A spraying drone of 25 kg lands on a pair of these runners. From the runner's middle, its two legs stand at 115 mm to each side, in fittings 24 mm long with a 16 mm bore. A 3 mm spring pin goes through each fitting and runner, 16° off level. Soft sleeves 95 mm long, with a 15.5 mm bore, start at 127 mm and are all that touches the ground. When the drone's arms are folded, they pass 10 mm outside the runner's axis. In a 3 g landing on two legs, each sleeve under them takes 370 N. The ground may be wet and the runner is hosed down. 300 are needed a year.

The ground pushes at the sleeves, not under the legs. The middle of a sleeve is 59.5 mm outboard of its leg, so 370 N bends the runner with 22 N m. A 16 x 1 mm tube has a section modulus of 166 mm³, which gives 132 MPa. 7075-T6 carries that with a wide margin, also when a landing loads the sleeve's far end.

The 16 mm outside fits the fittings, stretches the sleeves by 0.5 mm so that they grip, and leaves 2 mm to the folded arms.

I saw it from stock at 440 mm. The sleeves then reach 2 mm past each end, and no bare metal edge meets the ground. The two 3 mm pin holes lie 105 mm from the ends. They run nearly level, close to the neutral axis for ground loads, so they hardly weaken the tube. Bare 7075 pits in the wet, so the runner is black anodised once it is sawn and drilled.

CAD program (CadQuery, mm):

```python
"""Skid: the runner, along z from one end at z = 0, so that its middle is at z = 220. The pin holes run along x."""

import cadquery as cq

TUBE_WALL = 1
SKID_D = 16
SKID_L = 440
LEG_X = 115
TEE_PIN = (3, 20)  # ISO 8752, diameter and length; through the fitting and the runner
SIDES = (-1, 1)

SKID_HOLES = [(0, SKID_L / 2 + s * LEG_X) for s in SIDES]


def tube(d, length):
    return cq.Workplane("XY").circle(d / 2).circle(d / 2 - TUBE_WALL).extrude(length)


stock = tube(SKID_D, SKID_L)
pin_holes = (
    cq.Workplane("YZ")
    .pushPoints(SKID_HOLES)
    .circle(TEE_PIN[0] / 2)
    .extrude(SKID_D, both=True)
)
skid = stock.cut(pin_holes)

result = skid
```
